The table carries the payload of an enclosed axis; 500 a year. x and y from the carriage's centre, z from the mounting face.

- Saddle deck z = 51.3, between walls at y ±38.5: M5 at x ±29 and ±56, y ±31; 5 mm dowels at (8, -20), (-52, -20). A crest rises to 57.5, 24 wide from x = 9, widening from x = 26 to 44 wide at x = 44.
- Ball nut's flange, on the saddle's +x end: x = 62 to 72, 48.6 wide at the deck, flat top at z = 57.5.
- Body: opening y ±40, top z = 62, width 140.
- Payload: z = 79.5, rows y ±64.5, M5 at x ±20, ±55, 6 mm dowel at 0.
- A band 103 wide passes over: underside 74.7 mid-way, 67.1 at x ±62, 61.5 at ±88. Rollers 10 x 105, axles 3 x 112, lift it at x ±43, z = 67.5.
- Lid: underside z = 76, M2.5 in the sides at x ±20, z = 69.
- Roller frames on the ends, x ±65: M3 at y ±59, z = 71.5; 2.9 mm pegs at z = 66.
- M6 grease nipples, +y side, x ±9, z = 67.5, feeding the deck at y = 25.

Load: 687 N, 100 off centre; 715 N thrust.

The band passes between payload and saddle, so the table is a bridge with raised arms. Its neck, 76 wide, goes down through the opening. Above z = 63 it spreads to the full 140, and arms outside y ±53 rise past the band to pads 12 wide.

Under the band's crest a web 72 long is 9 thick. The off-centre load puts 876 N on one arm, 26.5 from the neck: 23 N m, or 24 MPa. Where the band slopes down only a rib up to z = 66.5 fits, and it clears the band by 0.4. Between web and ribs, wells 14 wide take the rollers. Their axles drop into open slots, and the band holds them down.

The M5 heads sit in deep counterbores and end at z = 61.3, under the band's lowest level. The neck has a pocket with 0.5 play round the crest.

The neck's +x end is milled back to x = 61.5 from the deck up to z = 55, which leaves 0.5 to the nut's flange. An end at x = 62 all the way down lies in the plane of the flange's face, and at the deck the flange reaches 1.8 past the pocket on each side, so a neck slightly too long does not go down on the deck. Above z = 53.8 the flange is narrower than the pocket, so above z = 55 the end stays at x = 62.

It is milled from 6061-T6 plate in two set-ups, side and end holes are drilled in a jig, and tumbling breaks the edges.

CAD program (build123d, mm):

```python
"""Table. Its neck reaches through the opening and lies on the saddle's deck, astride the crest; web and ribs tie it to the arms that carry the pads."""

import math
from typing import NamedTuple
from build123d import *

WIDTH = 140
SIDE = WIDTH / 2
BLOCK_X = 33
BLOCK_PORT = 24
SADDLE_L = 124
DOWEL_D, DOWEL_L, DOWEL_SLOT_L = 5, 12, 7  # of each pair of dowels, one enters a reamed hole and the other a slot
DECK_Z, NECK_Y, NECK_PLAY = 51.3, 38, 0.5  # the table's neck lies on the saddle's deck, so low that its screws and dowels stay under the band's bed
CREST_TOP, CREST = 57.5, [(9, 12, 6.5), (26, 12, 10), (44, 22, 10)]  # it rises from the deck over the nut and its screws: x, half width, radius
FLANGE_GAP, FLANGE_GAP_Z = 0.5, 55  # the neck's +x end stands back from the ball nut's flange, up to where that is narrower than the pocket
TABLE_L, TABLE_Z, PAD_W, PAD_TOP, PAD_ROW, PAD_HOLES_X = 130, 63, 12, 79.5, 64.5, (-55, -20, 20, 55)
WEB_TOP, RIB_TOP, ARM_Y, WEB_R = 72, 66.5, 53, 3.5  # the table between its arms: a web under the band's crest, a rib under each slope
WELL_W, WELL_Z, AXLE_SLOT_W = 14, 61.5, 3.1  # between web and rib lies a lifting roller
LID_TOP = 77
LID_T = 1
ARM_TOP = LID_TOP - LID_T
LID_SCREW_X = 20
LID_SCREW_Z = 69
GREASE_X = BLOCK_X - BLOCK_PORT
GREASE_Y = 25
GREASE_Z = 67.5
GREASE_D = 3
AXLE_D = 3
AXLE_L = 112
AXLE_FIT = AXLE_D - 0.02
LIFT_X = 43
LIFT_Z = 67.5
WEB_END = LIFT_X - WELL_W / 2
FRAME_SCREW_Y = 59
FRAME_SCREW_Z = 71.5
PEG_Z = 66
PEG_D = 3.2
PEG_L = 2.5
UP = (0, 0, 1)
DOWN = (0, 0, -1)
RIGHT = (0, -1, 0)
BOTH = (1, -1)
PITCH = {2.5: 0.45, 3: 0.5, 4: 0.7, 5: 0.8, 6: 1}
MOUTH, POINT_ANGLE = 0.3, 140


class Holes(NamedTuple):
    """A pattern of like holes: tapped, reamed or drilled, from the points `at` along `way`."""
    kind: str
    d: float
    depth: float
    way: tuple
    at: list
    end: str = "point"  # point, flat or through
    counterbore: tuple = ()  # diameter, depth
    countersink: float = 0
    sharp: bool = False  # without a chamfer, where a narrow shoulder bears on its rim

    @property
    def drill_d(self):
        return {"tapped": round(self.d - PITCH.get(self.d, 0), 2), "reamed": self.d - 0.2, "drilled": self.d}[self.kind]

    @property
    def drill_depth(self):
        if self.end == "through" or self.kind == "drilled":
            return self.depth
        return self.depth + (1.6 * PITCH[self.d] if self.kind == "tapped" else 0.8)

    @property
    def mouth_d(self):
        return self.countersink or (0 if self.kind == "drilled" or self.sharp else self.d + 2 * MOUTH)


class Dowels(NamedTuple):
    """Where two dowels enter a piece along `way`: a reamed hole places it, and a slot that points at the hole keeps it from turning."""
    way: tuple
    hole_at: tuple
    slot_at: tuple

    @property
    def hole(self):
        return Holes("reamed", DOWEL_D, DOWEL_HOLE, self.way, [self.hole_at])

    @property
    def along(self):
        return (Vector(self.hole_at) - Vector(self.slot_at)).normalized()


def pairs(xs, y, z):
    return [(x, s * y, z) for x in xs for s in BOTH]


WEB_SCREW_X, RIB_SCREW_X, TABLE_SCREW_Y, TABLE_GRIP, TABLE_DOWELS_X, TABLE_DOWEL_Y = 29, 56, 31, 5, (8, -52), -20
DOWEL_HOLE = DOWEL_L / 2 + 0.5
SADDLE_DOWELS = Holes("reamed", DOWEL_D, DOWEL_L / 2, DOWN, [(x, TABLE_DOWEL_Y, DECK_Z) for x in TABLE_DOWELS_X])
PAD_THREADS = Holes("tapped", 5, 7.5, DOWN, pairs(PAD_HOLES_X, PAD_ROW, PAD_TOP), "flat")
PAD_DOWELS = Holes("reamed", 6, 8, DOWN, pairs([0], PAD_ROW, PAD_TOP))
LID_THREADS = [Holes("tapped", 2.5, 6.5, (0, -s, 0), [(t * LID_SCREW_X, s * SIDE, LID_SCREW_Z) for t in BOTH]) for s in BOTH]
WEB_HOLES, RIB_HOLES = (Holes("drilled", 5.5, top - DECK_Z, DOWN, pairs([x, -x], TABLE_SCREW_Y, top), "through", (9.5, top - DECK_Z - TABLE_GRIP))
                        for x, top in ((WEB_SCREW_X, WEB_TOP), (RIB_SCREW_X, RIB_TOP)))
TABLE_DOWELS = Dowels(UP, *SADDLE_DOWELS.at)
FRAME_THREADS = [Holes("tapped", 3, 7, (-s, 0, 0), pairs([s * TABLE_L / 2], FRAME_SCREW_Y, FRAME_SCREW_Z)) for s in BOTH]
PEG_HOLES = [Holes("drilled", PEG_D, PEG_L + 1, (-s, 0, 0), pairs([s * TABLE_L / 2], FRAME_SCREW_Y, PEG_Z), countersink=PEG_D + 2 * MOUTH) for s in BOTH]
GREASE_PORTS = Holes("tapped", 6, 7, RIGHT, [(s * GREASE_X, SIDE, GREASE_Z) for s in BOTH])
GREASE_WAYS = Holes("drilled", 4, SIDE - GREASE_Y + 2, RIGHT, GREASE_PORTS.at)
GREASE_DROPS = Holes("drilled", GREASE_D, GREASE_Z - DECK_Z, UP, [(s * GREASE_X, GREASE_Y, DECK_Z) for s in BOTH])


def facing(at, way):
    """The place of a screw or a hole that points along `way`."""
    return Location(Plane(origin=at, z_dir=tuple(-w for w in way)))


def turned(*outline):
    """A solid of revolution about z from (radius, z) corners."""
    with BuildPart() as part:
        with BuildSketch(Plane.XZ):
            Polygon(*outline, align=None)
        revolve(axis=Axis.Z)
    return part.part


def cut_holes(*patterns):
    """Cuts patterns of holes in the part that is being built."""
    for h in patterns:
        r, core = h.d / 2, h.drill_d / 2
        if h.counterbore:
            outline = [(h.counterbore[0] / 2, 0), (h.counterbore[0] / 2, -h.counterbore[1]), (r, -h.counterbore[1])]
        else:
            outline = [(h.mouth_d / 2, 0), (r, r - h.mouth_d / 2)] if h.mouth_d else [(r, 0)]
        outline.append((r, -h.depth))
        if h.drill_depth > h.depth:
            outline += [(core, -h.depth), (core, -h.drill_depth)]
        point = core / math.tan(math.radians(POINT_ANGLE / 2)) if h.end == "point" else 0
        hole = turned((0, 0), *outline, (0, -h.drill_depth - point))
        with Locations(*[facing(at, h.way) for at in h.at]):
            add(hole, mode=Mode.SUBTRACT)


def cut_dowel_seats(dowels):
    """Cuts the hole and the slot for a pair of dowels in the part that is being built."""
    with BuildPart() as slot:
        with BuildSketch():
            SlotOverall(DOWEL_SLOT_L + 2 * MOUTH, DOWEL_D + 2 * MOUTH)
        extrude(amount=MOUTH, taper=45)
        with BuildSketch():
            SlotOverall(DOWEL_SLOT_L, DOWEL_D)
        extrude(amount=DOWEL_HOLE)
    with Locations(Plane(dowels.slot_at, x_dir=dowels.along, z_dir=dowels.way)):
        add(slot.part, mode=Mode.SUBTRACT)
    cut_holes(dowels.hole)


def span(u0, u1, v0, v1, radius=0, mode=Mode.ADD):
    """A rectangle between these edges, in the sketch that is being drawn."""
    with Locations(((u0 + u1) / 2, (v0 + v1) / 2)):
        if radius:
            RectangleRounded(abs(u1 - u0), abs(v1 - v0), radius, mode=mode)
        else:
            Rectangle(abs(u1 - u0), abs(v1 - v0), mode=mode)


def crest_outline(play=0, past=0):
    """The crest's corners, from the saddle's nut end (or `past` it) round its nose and back: x, y, radius."""
    half = [*[(x - play, y + play, radius) for x, y, radius in CREST], (SADDLE_L / 2 + past, CREST[-1][1] + play, 0)]
    return [*[(x, -y, radius) for x, y, radius in reversed(half)], *half]


def crest_plan(play=0):
    corners = crest_outline(play, play)
    with BuildSketch() as plan:
        Polygon(*[corner[:2] for corner in corners], align=None)
        for x, y, radius in corners[1:-1]:
            fillet(plan.vertices().sort_by_distance((x, y, 0))[0], radius)
    return Plane.XY.offset(DECK_Z) * plan.sketch


with BuildPart() as part:
    with BuildSketch(Plane.YZ):
        span(-NECK_Y, NECK_Y, DECK_Z, TABLE_Z)
        span(-SIDE, SIDE, TABLE_Z, WEB_TOP)
        for s in BOTH:
            span(s * ARM_Y, s * SIDE, WEB_TOP, ARM_TOP)
            span(s * (SIDE - PAD_W), s * SIDE, ARM_TOP, PAD_TOP)
    extrude(amount=TABLE_L / 2, both=True)
    extrude(crest_plan(NECK_PLAY), amount=CREST_TOP + NECK_PLAY - DECK_Z, dir=UP, mode=Mode.SUBTRACT)
    for start, end, floor in ((WEB_END, TABLE_L, RIB_TOP), (WEB_END, WEB_END + WELL_W, WELL_Z), (SADDLE_L / 2, TABLE_L, DECK_Z)):  # ribs, wells, ends
        with BuildSketch(Plane.XY.offset(floor)):
            for s in BOTH:
                span(s * start, s * end, -ARM_Y, ARM_Y, WEB_R)
        extrude(amount=WEB_TOP - floor, mode=Mode.SUBTRACT)
    with BuildSketch(Plane.XY.offset(DECK_Z)):  # the gap to the ball nut's flange
        span(SADDLE_L / 2 - FLANGE_GAP, TABLE_L / 2, -SIDE, SIDE)
    extrude(amount=FLANGE_GAP_Z - DECK_Z, mode=Mode.SUBTRACT)
    with BuildSketch(Plane.XY.offset(LIFT_Z - AXLE_FIT / 2)):  # each lifting roller drops in with its axle, and the band holds it down
        with GridLocations(2 * LIFT_X, 1, 2, 1):
            SlotCenterToCenter(AXLE_L, AXLE_SLOT_W, rotation=90)
    extrude(amount=PAD_TOP - LIFT_Z, mode=Mode.SUBTRACT)
    cut_holes(PAD_THREADS, PAD_DOWELS, WEB_HOLES, RIB_HOLES, GREASE_PORTS, GREASE_WAYS, GREASE_DROPS, *LID_THREADS, *FRAME_THREADS, *PEG_HOLES)
    cut_dowel_seats(TABLE_DOWELS)

result = part.part
```
